Body of a small servo, 5,000 a year, clamped between two covers by M1.6 screws at (±16.1, ±5.85). X from the middle, Z from the underside.
- Outline 35.5×15, seams at Z 6.3 and 20.4. Upper cover's room 30×13.2, corners R4; lower cover's pocket 12 wide.
- Motor 15×15 at X -8.4, face at Z 18.4; 2 mm peg at X -13; screws at Y ±4.5; 3.7 mm nose and pinion, to Z 21.7.
- 1.5 mm gear pins: X -1.8 from Z 18.8, with a 10.8 mm wheel at Z 20.6–21.6; X -8.4 from Z 22.8, its gear resting at Z 24.6 and reaching down round the pin's seat to Z 21.9 as a cup, 5.5 mm inside.
- Output at X 6.8: 4×9×2.5 bearing from Z 22.1, 132 N; stop lug at radius 5.1, halted at ±65°.
- Sensor below it: 2.76 mm neck, M1.6 screws at (13.4, ±2.4).
- Board's top at Z 3.3, edge notches at X 2.4.
- Lead grommet's neck 5.4×3.2, squeezed to 2.8 high, lower seam, +X end.

Three gear axes start from one deck, so their spacing decides how this piece is made. It is milled from 6061-T6 bar in two set-ups, with both pin seats and the output's spigot in the same one.

The motor is as wide as the case. Its 15.04 mm bore would leave feather edges in the side walls, so 4.4 mm windows remove them.

The pin at X -8.4 stands above the motor pinion. A 5.2 mm boss bridges the pinion, with 0.8 mm of metal under the pin, and a 1.4 mm high slot in its side lets the first wheel reach in.

The bearing stands on a 3.99 mm spigot, bored 2.8 mm for the sensor's neck. At its root, 132 N × 1.25 mm / 4.7 mm³ gives 35 MPa, which is low for this alloy.

Raised lips locate the upper cover, and one carries the stop's arc groove. Two ledges reach down to the board; they locate the lower cover across the case, the motor's end locates it lengthwise, and keys on the ledges enter the board's notches.

The part in build123d (millimetres):

```python
"""Middle case."""

import math
from collections import namedtuple
from build123d import *

LENGTH = 35.5
WIDTH = 15
CORNER_R = 1
LOWER_SEAM = 6.3
DECK = 20.4
WALL = 0.9
LIP_H, LIP_PLAY = 0.8, 0.04  # locating lips
LEAD_IN, EDGE_BREAK = 0.3, 0.2  # chamfers of seats, and of thin walls and pin holes
SCREW_X, SCREW_Y = 16.1, 5.85
CASE_SCREWS = [(sx * SCREW_X, sy * SCREW_Y) for sx in (-1, 1) for sy in (-1, 1)]
M16 = 1.6
M16_CLEAR = 1.8
Gear = namedtuple("Gear", "module teeth shift backlash topping", defaults=(0,))  # backlash comes off each tooth, topping off its tip
MOTOR_PINION, FIRST_WHEEL = Gear(0.3, 9, 0.45, 0.015, topping=0.04), Gear(0.3, 35, -0.45, 0.05)
LAST_PINION, OUTPUT_WHEEL = Gear(0.4, 12, 0.4, 0.008, topping=0.04), Gear(0.4, 31, -0.4, 0.008)
pitch_r = lambda gear: gear.module * gear.teeth / 2
stub_r = lambda gear: pitch_r(gear) + gear.module * gear.shift  # a pinion's teeth are turned down to this under its wheel
tip_r = lambda gear: stub_r(gear) + gear.module - gear.topping
OUTPUT_X = 6.8
MIDDLE_X = OUTPUT_X - pitch_r(OUTPUT_WHEEL) - pitch_r(LAST_PINION)
MOTOR_X = MIDDLE_X - pitch_r(FIRST_WHEEL) - pitch_r(MOTOR_PINION)
STOP_TRAVEL = 65
MOTOR_D, MOTOR_L, MOTOR_FACE = 15, 15, 18.4
MOTOR_BORE, MOTOR_LEAD_IN = MOTOR_D + 0.04, 0.1
MOTOR_SCREWS = [(0, -4.5), (0, 4.5)]
MOTOR_PEG_X = -4.6
MOTOR_PEG_HOLE = 2.05
MOTOR_PEG_DEPTH = 1
WINDOW_W = 4.4
COLLAR_H = 0.2
GEAR_GAP = 0.2
FIRST_WHEEL_B, FIRST_PINION_B = 1, 1.6
SECOND_ROOF = 1.5
SECOND_PINION_B = 2.4
THIRD_WHEEL_B, THIRD_PINION_B = 1.7, 3.4
THIRD_Z = DECK + FIRST_WHEEL_B + FIRST_PINION_B + 2 * COLLAR_H
GEAR_TOP = THIRD_Z + THIRD_PINION_B + THIRD_WHEEL_B + 2 * COLLAR_H
SECOND_Z = GEAR_TOP - SECOND_PINION_B - SECOND_ROOF - 2 * COLLAR_H
PIN_D, MIDDLE_PIN_L, SECOND_PIN_L, PIN_TOP = 1.5, 11.8, 7.8, 30.6
PIN_SEAT = PIN_D + 0.003
Bearing = namedtuple("Bearing", "bore outside width ring ball shielded")
LOWER_BEARING = Bearing(4, 9, 2.5, 0.6, 1.6, False)
LOWER_BEARING_Z = 22.1
SPIGOT_D = LOWER_BEARING.bore - 0.01
STOP_R = 5.1
STOP_W = 0.76
STOP_ARC = 30
ROOM_L, ROOM_R = 30, 4  # gear room
PIN_BOSS_D, PINION_ROOM_D, PINION_ROOM_TOP = 5.2, 3.8, 22
SLOT_X = MIDDLE_X - tip_r(FIRST_WHEEL) - GEAR_GAP  # the first wheel reaches under the pin boss to here
SLOT_H = FIRST_WHEEL_B + COLLAR_H + GEAR_GAP
SPIGOT_FOOT_D, SPIGOT_BORE = LOWER_BEARING.bore + 2 * LOWER_BEARING.ring, 2.8
END_LIP_X, STOP_BLOCK_X, STOP_BLOCK_H, STOP_GROOVE_W = -13.4, 3.9, 1.4, 1.2
STOP_GROOVE_ARC = 2 * STOP_TRAVEL + STOP_ARC - 2 * math.degrees((STOP_GROOVE_W - STOP_W) / 2 / STOP_R)
POST_R, BAY_R = 1.75, 2.1
LEDGE_X, LEDGE_L, LEDGE_Y, KEY_L, KEY_H, KEY_R = 2.4, 5, 4.9, 1.5, 0.8, 0.4
TRAY_W = 12
POT_SCREWS = [(6.6, -2.4), (6.6, 2.4)]
CAP_Z = MOTOR_FACE - MOTOR_L
BOARD_TOP = CAP_Z - 0.1  # clear of the motor, whose tabs are soldered once the board lies on the ledges
NOTCH_W, NOTCH_H = 5.4, 2.8  # closing the case squeezes the neck's rubber by a fifth onto the cores, which are also bonded in
UP, DOWN = (Align.CENTER, Align.CENTER, Align.MIN), (Align.CENTER, Align.CENTER, Align.MAX)
level = Plane.XY.offset


def case_outline():
    with BuildSketch() as outline:
        RectangleRounded(LENGTH, WIDTH, CORNER_R)
    return outline.sketch


def gear_room(play=0.0):
    with BuildSketch() as outline:
        RectangleRounded(ROOM_L - 2 * play, WIDTH - 2 * WALL - 2 * play, ROOM_R - play)
    return outline.sketch


def end_lip():
    """Locates the top cover at the motor end."""
    with BuildSketch() as outline:
        add(gear_room(LIP_PLAY))
        with Locations((END_LIP_X, 0)):
            Rectangle(ROOM_L, WIDTH, align=(Align.MIN, Align.CENTER), mode=Mode.SUBTRACT)
    return outline.sketch


def stop_groove():
    with BuildSketch() as outline:
        SlotArc(Edge.make_circle(STOP_R, Plane((OUTPUT_X, 0, 0)), -STOP_GROOVE_ARC / 2, STOP_GROOVE_ARC / 2), STOP_GROOVE_W)
    return outline.sketch


def stop_block():
    """Locates the top cover at the lead end, and carries the stop groove."""
    with BuildSketch() as outline:
        add(gear_room(LIP_PLAY))
        with Locations((STOP_BLOCK_X, 0)):
            Rectangle(ROOM_L, WIDTH, align=(Align.MAX, Align.CENTER), mode=Mode.SUBTRACT)
    return outline.sketch


def sensor_bay():
    """The middle case's room: wide between the screw posts, and narrow beside the motor's ring, where the walls carry the ledges."""
    step_x = LEDGE_X + LEDGE_L / 2
    with BuildSketch() as wide:
        with Locations((step_x, 0)):
            Rectangle(LENGTH / 2 - WALL - step_x, WIDTH - 2 * WALL, align=(Align.MIN, Align.CENTER))
        with Locations(*CASE_SCREWS):
            Circle(POST_R, mode=Mode.SUBTRACT)
        fillet(wide.vertices(), BAY_R)
    with BuildSketch() as outline:
        with Locations((MOTOR_X, 0)):
            Rectangle(OUTPUT_X - MOTOR_X, 2 * LEDGE_Y, align=(Align.MIN, Align.CENTER))
            Circle(MOTOR_BORE / 2 + WALL, mode=Mode.SUBTRACT)
        fillet(outline.vertices().group_by(Axis.X)[0], BAY_R)
        add(wide.sketch)
    return outline.sketch


def ledges(length):
    """Section of both ledges, or of their keys."""
    outer = TRAY_W / 2 - LIP_PLAY
    with BuildSketch() as outline:
        with Locations((LEDGE_X, 0)), GridLocations(0, outer + LEDGE_Y, 1, 2):
            RectangleRounded(length, outer - LEDGE_Y, KEY_R)
    return outline.sketch


def cable_notch():
    """Half of it lies in the middle case and half in the bottom cover."""
    with BuildSketch(Plane.YZ.offset(LENGTH / 2)) as outline:
        with Locations((0, LOWER_SEAM)):
            Rectangle(NOTCH_W, NOTCH_H)
    return outline.sketch


def rim(part, z, radius, x=0.0):
    """The circular edge of that radius about the upright through x, at height z."""
    circles = part.edges().filter_by(GeomType.CIRCLE)
    return [e for e in circles if abs(e.radius - radius) < 1e-4 and (e.arc_center - Vector(x, 0, z)).length < 1e-4]


with BuildPart() as case:
    with BuildSketch(level(LOWER_SEAM)):
        add(case_outline())
    extrude(amount=DECK - LOWER_SEAM)
    # on the deck: lips for the top cover, the stop groove, the lower bearing's spigot and the pin boss
    with BuildSketch(level(DECK)):
        add(end_lip())
    extrude(amount=LIP_H)
    with BuildSketch(level(DECK)):
        add(stop_block())
        add(stop_groove(), mode=Mode.SUBTRACT)
    extrude(amount=STOP_BLOCK_H)
    with Locations((OUTPUT_X, 0, DECK)):
        Cylinder(SPIGOT_FOOT_D / 2, LOWER_BEARING_Z - DECK, align=UP)
    with Locations((OUTPUT_X, 0, LOWER_BEARING_Z)):  # takes a 618/4 bearing
        Cylinder(SPIGOT_D / 2, LOWER_BEARING.width, align=UP)
    chamfer(case.edges().group_by(Axis.Z)[-1], LEAD_IN)
    with Locations((MOTOR_X, 0, DECK)):
        Cylinder(PIN_BOSS_D / 2, SECOND_Z - DECK, align=UP)
    with Locations((SLOT_X, 0, DECK)):
        Box(PIN_BOSS_D, PIN_BOSS_D, SLOT_H, align=(Align.MIN, Align.CENTER, Align.MIN), mode=Mode.SUBTRACT)
    # from below: the board's ledges, the sensor bay, the motor's bore and windows, and the grommet's notch
    with BuildSketch(level(BOARD_TOP)):
        add(ledges(LEDGE_L))
    extrude(amount=LOWER_SEAM - BOARD_TOP)
    with BuildSketch(level(BOARD_TOP)):
        add(ledges(KEY_L))
    extrude(amount=-KEY_H)
    chamfer(case.edges().group_by(Axis.Z)[0], LEAD_IN)
    with BuildSketch(level(LOWER_SEAM)):
        add(sensor_bay())
    extrude(amount=MOTOR_FACE - LOWER_SEAM, mode=Mode.SUBTRACT)
    with Locations((MOTOR_X, 0, LOWER_SEAM)):
        Cone(MOTOR_BORE / 2 + MOTOR_LEAD_IN, MOTOR_BORE / 2, MOTOR_LEAD_IN, align=UP, mode=Mode.SUBTRACT)
    with Locations((MOTOR_X, 0, MOTOR_FACE)):
        Cylinder(MOTOR_BORE / 2, MOTOR_L, align=DOWN, mode=Mode.SUBTRACT)
        Box(WINDOW_W, 2 * WIDTH, MOTOR_L, align=DOWN, mode=Mode.SUBTRACT)
        Cylinder(PINION_ROOM_D / 2, PINION_ROOM_TOP - MOTOR_FACE, align=UP, mode=Mode.SUBTRACT)
        with Locations((MOTOR_PEG_X, 0)):
            Cylinder(MOTOR_PEG_HOLE / 2, MOTOR_PEG_DEPTH, align=UP, mode=Mode.SUBTRACT)
    extrude(cable_notch(), amount=-2 * WALL, mode=Mode.SUBTRACT)
    with Locations((OUTPUT_X, 0, DECK)):
        Hole(SPIGOT_BORE / 2)
        with Locations(*POT_SCREWS):
            Hole(M16 / 2)
    with Locations((MIDDLE_X, 0, DECK)):
        Hole(PIN_SEAT / 2, DECK - (PIN_TOP - MIDDLE_PIN_L))
    with Locations((MOTOR_X, 0, SECOND_Z)):
        Hole(PIN_SEAT / 2, SECOND_Z - (PIN_TOP - SECOND_PIN_L))
    with Locations(*CASE_SCREWS, *[(MOTOR_X + x, y) for x, y in MOTOR_SCREWS]):
        Hole(M16_CLEAR / 2)
    chamfer(rim(case, DECK, PIN_SEAT / 2, MIDDLE_X) + rim(case, SECOND_Z, PIN_SEAT / 2, MOTOR_X), EDGE_BREAK)

result = case.part
```
